On a small electric chassis, the rear M8 nuts of the seat slides (13 mm across flats) can only be reached from under the vehicle, through a closed mild-steel sill 50 mm wide and 40 mm high. We need a passage that stands upright in the middle of the sill's width, lets through a socket about 18 mm across, keeps road spray out of the sill, and takes a rubber plug made for a 22 mm bore at its lower end. A cable hole of 25 mm crosses the sill at mid height, its axis 28 mm from the passage's axis; 400 passages are needed a year.

The passage has to be sealed from the sill's inside, so bare holes in the two walls won't do: spray would collect in the section. A piece of round tube welded in at top and bottom closes it.

The plug sets the bore at 22 mm, which leaves 2 mm all round an 18 mm socket. The outside is limited by the cable hole: at 25 mm, 28 - 12.5 - 12.5 leaves 3 mm between them. The wall is then 1.5 mm, enough for a part that carries no load.

The length is 40 mm, the sill's full height, so both ends can be welded and dressed flush. The floor plate then lies flat on top, and the plug's rim seats below. S235 matches the sill and welds to it without trouble. The tube is sawn to length and needs no other machining.

The model, in FreeCAD:

```python
"""Access tube."""

import FreeCAD as App
import Part
from FreeCAD import Vector

CROSS_HIGH = 40
ACCESS_D, ACCESS_BORE = 25, 22  # tubes through the rear sill, by which a socket reaches the seats' rear nuts from below


def ring(bore, outside, z0, z1):
    base = Vector(0, 0, z0)
    return Part.makeCylinder(outside / 2, z1 - z0, base).cut(Part.makeCylinder(bore / 2, z1 - z0, base))


def about(size, middle=0):
    return middle - size / 2, middle + size / 2


tube = ring(ACCESS_BORE, ACCESS_D, *about(CROSS_HIGH))

result = tube
Part.show(result)
```
